When a gripper's jaws let go, this piece keeps the workpiece pushed against its seat. It rides on three sprung pins.
- Pins: 7.9 mm in diameter at radius 35.5, 120° apart, with flat tops (the datum) and M4 threads 7 mm deep.
- Springs: 151 N in all when pressed down 6 mm.
- Fixed parts below come up to 13 mm under the datum.
- The user's fingers stand midway between the pins and close towards the axis, so keep the middle small on those sides.
- Its face must be flat, with nothing that marks a workpiece, and no more than 14 mm above the datum.
- It moves with every pick; keep it light.
- Yearly need: 400.

Three arms follow directly from the pins and leave the sectors between them to the fingers. The hub is a hexagon whose sides lie only 16 mm from the axis towards each finger.

I mill it from 6061-T6 plate, 5 mm thick. With the whole load at the centre, each 20 mm wide arm sees 50 N × 35.5 mm, and 1,775 / 83 = 21 MPa, so a thicker plate would only add moving mass.

The arms end in full rounds at radius 44.5, which leaves 9 mm outside each pin's axis. Countersunk M4 screws keep the face flat. Fillets of 8 mm join arms and hub, and 0.7 mm chamfers on both faces keep edges off the workpiece.

CAD program (FreeCAD, mm):

```python
"""Star."""

from math import cos, sin, tan, radians

import FreeCAD as App
import Part
from FreeCAD import Vector

BAYS = (30, 150, 270)
CLEARANCE = {2.5: 2.9, 3: 3.4, 4: 4.5, 5: 5.5, 8: 8.5}
SUNK_HEAD = 2.24  # ISO 10642: head diameter over thread diameter
PIN_R = 35.5
STAR_T = 5
STAR_ARM_W, STAR_TIP_X, STAR_WEB_X, STAR_BLEND, STAR_CHAMFER = 20, 44.5, 16, 8, 0.7
STAR_SCREW = 4


def turned(x, y, angle):
    return App.Rotation(Vector(0, 0, 1), angle).multVec(Vector(x, y, 0))


def star_outline():
    half = STAR_ARM_W / 2
    end_x = STAR_TIP_X - half
    # the arm's side meets the web's flat at 30 degrees, rounded by the blend
    corner_x = (STAR_WEB_X - half * sin(radians(60))) / cos(radians(60))
    blend_x = corner_x + STAR_BLEND * tan(radians(15))
    blend_y = half + STAR_BLEND
    flat_x = blend_x + STAR_BLEND * cos(radians(240))
    flat_y = blend_y + STAR_BLEND * sin(radians(240))
    mid_x = blend_x + STAR_BLEND * cos(radians(255))
    mid_y = blend_y + STAR_BLEND * sin(radians(255))

    # one arm along +x, counterclockwise from web to web
    arm = [
        (flat_x, -flat_y),
        (mid_x, -mid_y),
        (blend_x, -half),
        (end_x, -half),
        (STAR_TIP_X, 0),
        (end_x, half),
        (blend_x, half),
        (mid_x, mid_y),
        (flat_x, flat_y),
    ]
    arms = [[turned(x, y, bay) for x, y in arm] for bay in BAYS]

    edges = []
    for p, following in zip(arms, arms[1:] + arms[:1]):
        edges += [
            Part.Arc(p[0], p[1], p[2]).toShape(),
            Part.LineSegment(p[2], p[3]).toShape(),
            Part.Arc(p[3], p[4], p[5]).toShape(),
            Part.LineSegment(p[5], p[6]).toShape(),
            Part.Arc(p[6], p[7], p[8]).toShape(),
            Part.LineSegment(p[8], following[0]).toShape(),
        ]
    return Part.Face(Part.Wire(edges))


star = star_outline().extrude(Vector(0, 0, STAR_T))
rims = [e for e in star.Edges if abs(e.Vertexes[0].Z - e.Vertexes[-1].Z) < 1e-6]
star = star.makeChamfer(STAR_CHAMFER, rims)

head_r = SUNK_HEAD * STAR_SCREW / 2
down = Vector(0, 0, -1)
for bay in BAYS:
    top = turned(PIN_R, 0, bay) + Vector(0, 0, STAR_T)
    star = star.cut(Part.makeCylinder(CLEARANCE[STAR_SCREW] / 2, STAR_T, top, down))
    # 90 degree countersink
    star = star.cut(Part.makeCone(head_r, 0, head_r, top, down))

result = star
Part.show(result)
```
